This part stands on a gantry carriage and guides a vertical ram that picks up rows of bottles.

Datum: carriage top, and the ram's centre plane; left and right are as seen from behind.
- Four rail blocks bear on the front face, centred 36 and 136 high and 18 to each side. Each has M4 threads, 26 x 26 and 5 deep.
- The ram and its load weigh 186 N and hang 58 mm in front of that face.
- A belt anchor presses on the front face, 63 to the right and 41 high, with four M5 screws (40 high, 31 wide). It pulls up or down with up to 760 N.
- Two 12 mm gussets stand behind, 55 to each side, with M6 threads at 90 and 135.
- Three M6 screws come up through the carriage, 6 behind the front face: 78 and 25 to the left, and 25 to the right.
- A cover's foot plate rests on the top, 253 high, with M5 screws in the middle and 70 to each side.
- A small cable arm goes on the left edge, with M4 screws 151 and 167 high.
- Annual quantity: 40.

Four blocks must lie in one plane, so I choose a flat plate with all the guide and belt interfaces on its front face. It is 180 wide, which takes in the belt anchor's outer screws at 78.5, and 253 high, to reach the cover's foot.

Bending hardly matters. At the belt's limit the ram gives 760 N x 64 mm = 49 N m at the foot, or 11 MPa in a section of 180 x 12, even without the gussets. The 12 mm comes from the edges: three M6 threads in the bottom hold the plate to the carriage, and 12 leaves 3 mm of metal on each side of them. Three M5 threads in the top take the cover.

Sixteen 4.5 mm holes pass the block screws from behind. The belt anchor's M5 threads go right through the plate. The plate is milled from 6061-T6 and left bare.

A plain plate would hold neither blocks, belt anchor, gussets, cover nor cable arm, and couldn't be screwed to the carriage. So the program cuts 32 holes, those in the edges at mid-thickness:
- Blocks: sixteen 4.5 mm holes, 5 and 31 to each side, at 23, 49, 123 and 149 high.
- Belt anchor: four M5 threads right through, 47.5 and 78.5 to the right, at 21 and 61 high.
- Gussets: four 6.6 mm holes, 55 to each side, at 90 and 135 high, counterbored 11 mm wide and 2 deep in front.
- Bottom edge: three M6 threads 15 deep, 78 and 25 to the left and 25 to the right.
- Top edge: three M5 threads 11 deep, in the middle and 70 to each side.
- Left edge: two M4 threads 9 deep, at 151 and 167 high.

The part in CadQuery (millimetres):

```python
"""Row upright, drawn lying on its front face: x runs to the right of the ram's centre plane, y up from the carriage top, z to the back."""

import cadquery as cq

ROOF_Z = 2000
TUBE = 80
RING_Z = 1695
RING_TOP = RING_Z + TUBE
HOOD_H = 80
SADDLE_Z = ROOF_Z + HOOD_H + 2
GUIDE_TOP = 30
PAD_T = 12
PLATE_T = 12
UPRIGHT_W = 180
GUSSET_Y = 55
PLATE_Z = RING_TOP + PAD_T + GUIDE_TOP
PLATE_TOP = PLATE_Z + PLATE_T
PITCH = {3: 0.5, 4: 0.7, 5: 0.8, 6: 1, 8: 1.25, 10: 1.5, 16: 1.5, 20: 2.5}


def drill(part, mouth, points, d, depth):
    """Cuts blind threads from a plane that faces into the plate. A blind thread is drilled three pitches deeper."""
    for across, deep in ((d, depth), (d - PITCH[d], depth + 3 * PITCH[d])):
        part = part.copyWorkplane(cq.Workplane(mouth)).pushPoints(points).circle(across / 2).cutBlind(deep)
    return part


def about(size, middle=0):
    return middle - size / 2, middle + size / 2


BACK, TOP = PLATE_T, SADDLE_Z - PLATE_TOP


def make_row_upright():
    front = cq.Workplane("XY")
    back = cq.Workplane("XY", origin=(0, 0, BACK))
    gussets = [(x, y) for x in about(2 * GUSSET_Y) for y in (90, 135)]
    part = (
        cq.Workplane("XY")
        .box(UPRIGHT_W, TOP, BACK, centered=(True, False, False))
        .edges("|Z").fillet(2)
        # rail blocks
        .copyWorkplane(back)
        .pushPoints([(x, y) for x in (-31, -5, 5, 31) for y in (23, 49, 123, 149)])
        .hole(4.5)
        # belt anchor
        .copyWorkplane(back)
        .pushPoints([(x, y) for x in (47.5, 78.5) for y in (21, 61)])
        .hole(5)
        # gussets
        .copyWorkplane(back).pushPoints(gussets).hole(6.6)
        .copyWorkplane(front).pushPoints(gussets).circle(11 / 2).cutBlind(2)
    )
    bottom = cq.Plane(origin=(0, 0, BACK / 2), xDir=(1, 0, 0), normal=(0, 1, 0))
    top = cq.Plane(origin=(0, TOP, BACK / 2), xDir=(1, 0, 0), normal=(0, -1, 0))
    side = cq.Plane(origin=(-UPRIGHT_W / 2, 0, BACK / 2), xDir=(0, 1, 0), normal=(1, 0, 0))
    part = drill(part, bottom, [(x, 0) for x in (-78, -25, 25)], 6, 15)  # carriage
    part = drill(part, top, [(x, 0) for x in (-70, 0, 70)], 5, 11)  # cover's foot
    part = drill(part, side, [(y, 0) for y in (151, 167)], 4, 9)  # cable arm
    return part


result = make_row_upright()
```
